A horizontal shaft carries a roll of tape overhung from its bearings. Datum: the middle of the roll; plus is toward the open end.

- Two ball bearings, bore 15 mm, at -49 to -56 and -76 to -83 mm. Their inner rings turn with the shaft, with a loose spacer between.
- Inner hub: bore 20 mm, from -37 to 13, held by an M5 screw at -29.
- Outer hub: bore 20 mm, from 18 to 48, held by a thumb screw at 41. It comes off at each roll change.
- Brake disc: bore 12 mm, from -96 to -87. It slides on a 4 x 4 x 12 mm key.
- Behind it a spring ends at -139, then an M12 washer and nut, 17 mm together.

Roll and hubs weigh 26 N. The spring pushes with 58 N and the brake gives 0.3 N m. Dry indoor air; twenty a year.

The sizes step down from the roll end, so that bearings, brake disc and spring all slide on from the other end: 20 mm, then a 15 mm bearing seat, then 12 mm.

The roll bends the shaft most at the nearer bearing: 26 N x 52.5 mm on 15 mm diameter gives about 4 MPa. So strength decides nothing, and free-cutting stainless 303 needs no plating on its fits. The seat is ground to 15.005 mm, tight for a ring that turns. The shoulder at -49 bears on the first inner ring and takes the spring's pull.

A flat 0.5 mm deep runs from -37 mm to the open end, so burrs from the screw tips cannot jam the hubs. The 20 mm part runs on to 80 mm, which supports the outer hub as it is slid on. The keyway is 2.5 mm deep. The M12 thread is 24 mm long, to -134 mm. The nut starts at -141.5 mm, behind its 2.5 mm washer, which leaves 7.5 mm to tighten the brake.

CAD program (CadQuery, mm):

```python
"""Reel shaft."""

import cadquery as cq

UP = (0, 0, 1)
REAR = (0, 1, 0)
PIN_FIT = 0.02
JOURNAL_FIT = 0.005

FLAT = 0.5
BEARINGS = {"698": (8, 11.5, 19, 6), "6902": (15, 19.2, 28, 7)}  # bore, inner ring, outside, width
MAIN_X = (-49, -37)
HOUSING_Z = (-85, -72)
REEL_BEARING = BEARINGS["6902"]
REEL_JOURNAL = REEL_BEARING[0] + JOURNAL_FIT
FELT_T = 2
BRAKE_T = 9
KEY = (4, 12)
BRAKE_Z = HOUSING_Z[0] - FELT_T - BRAKE_T
REEL_SHAFT_D = 20
REEL_STUD_D = 12
REEL_SHAFT_Z = (-158, 80)
HUB_Z = -37
KEY_Z = BRAKE_Z + BRAKE_T / 2
EDGE = 0.5

stud_r, journal_r, shaft_r = REEL_STUD_D / 2, REEL_JOURNAL / 2, REEL_SHAFT_D / 2
bottom, top = REEL_SHAFT_Z
stud_end, journal_end = HOUSING_Z[0] - 1, MAIN_X[0]

shaft = (
    cq.Workplane("XZ")
    .polyline([
        (0, bottom),
        (stud_r - EDGE, bottom),
        (stud_r, bottom + EDGE),
        (stud_r, stud_end),
        (journal_r - EDGE, stud_end),
        (journal_r, stud_end + EDGE),
        (journal_r, journal_end),
        (shaft_r - EDGE, journal_end),
        (shaft_r, journal_end + EDGE),
        (shaft_r, top - EDGE),
        (shaft_r - EDGE, top),
        (0, top),
    ])
    .close()
    .revolve(360, (0, 0), (0, 1))
)

# flat for hub screw and thumb screw
flat = cq.Workplane("XY", origin=(0, shaft_r - FLAT, HUB_Z)).box(
    2 * REEL_SHAFT_D, REEL_SHAFT_D, top - HUB_Z, centered=(True, False, False)
)

# keyway DIN 6885, P9
keyway = (
    cq.Workplane(cq.Plane(origin=(0, stud_r - 2.5, KEY_Z - 2), xDir=UP, normal=REAR))
    .slot2D(KEY[1], KEY[0] - PIN_FIT)
    .extrude(KEY[0])
)

result = shaft.cut(flat).cut(keyway)
```
